When a stair-climbing truck leans its load back, a low plate behind the load stops it from sliding. A drum or boiler touches that plate only in the middle, where the 3 mm stainless 304 sheet would buckle. Design the stiffener behind it.

- The plate is backed by two solid feet, one each side, inner faces 267.5 mm apart. They touch it 20 to 29 mm above the deck.
- Two hinge ears are welded to the plate just inside the feet, inner faces 260.5 mm apart. Their welds need access.
- The plate folds down flat for transport, and the folded mast then lies over it. Nothing may stand more than 29 mm off the plate's rear face.
- Load: 420 kg leaning at 35° press with 2.4 kN at mid-width.
- Wet use, no upkeep.

Annual quantity 300.

A push of 2.4 kN in the middle has to reach two feet about 280 mm apart, so this is a short beam. A square tube of 25 x 25 x 3 mm does it: 2400 x 282 / 4 = 169 Nm, over about 1.6 cm3, is roughly 106 MPa, about half the yield of stainless 304.

Being 25 mm deep, it keeps 4 mm to the folded mast. A flat strip of the same weight welded to the plate would be far less stiff.

The bar is sawn to 260 mm, which leaves 0.25 mm to each ear. The ears are welded to the plate below the bar, where 16 mm of their seams stay open. The plate alone bridges the last 3.75 mm to each foot and bends there; that is the weak spot, to be tested at full load. There 1200 N x 3.75 mm = 4.5 Nm on 25 x 3 mm of plate makes 120 MPa, so the yield is 1.7 times as high, which is the reserve for a jolt on the stairs.

A bar of 254.5 mm would leave 3 mm to each ear: room for a weld bead, but not for a torch beside a bar 25 mm deep. The plate would then have to bridge 6.5 mm and see 7.8 Nm, or 208 MPa: the whole yield, with nothing left for a jolt.

Stainless 304 matches the plate, so the two are welded together and left uncoated. The tube has plain sawn ends and no holes.

The model, in CadQuery:

```python
"""Back bar. Here it lies along y, with its middle at the origin; on the plate it lies across the machine, its middle 30 above the deck."""

import cadquery as cq

BAR_H = 25
BAR_WALL = 3
BAR_R = 4
BACK_T = 3
POST_X = 166
POST = (30, 45)
POST_IN = POST_X - POST[0] / 2
FOOT_T = 15
FOOT_GAP = 2.25
FOOT_X = POST_IN - FOOT_GAP - FOOT_T

EAR_X = FOOT_X - 0.5 - BACK_T
BACK_BAR_HALF = EAR_X - 0.25  # close up to the ears, which are welded to the plate below the bar
w = BAR_H
h = BAR_H
wall = BAR_WALL
r = BAR_R
span = (-BACK_BAR_HALF, BACK_BAR_HALF)

bore = (
    cq.Workplane("XZ", origin=(0, span[1], 0))
    .rect(w - 2 * wall, h - 2 * wall)
    .extrude(span[1] - span[0])
    .edges("|Y")
    .fillet(r - wall)
)

result = (
    cq.Workplane("XZ", origin=(0, span[1], 0))
    .rect(w, h)
    .extrude(span[1] - span[0])
    .edges("|Y")
    .fillet(r)
    .cut(bore)
)
```
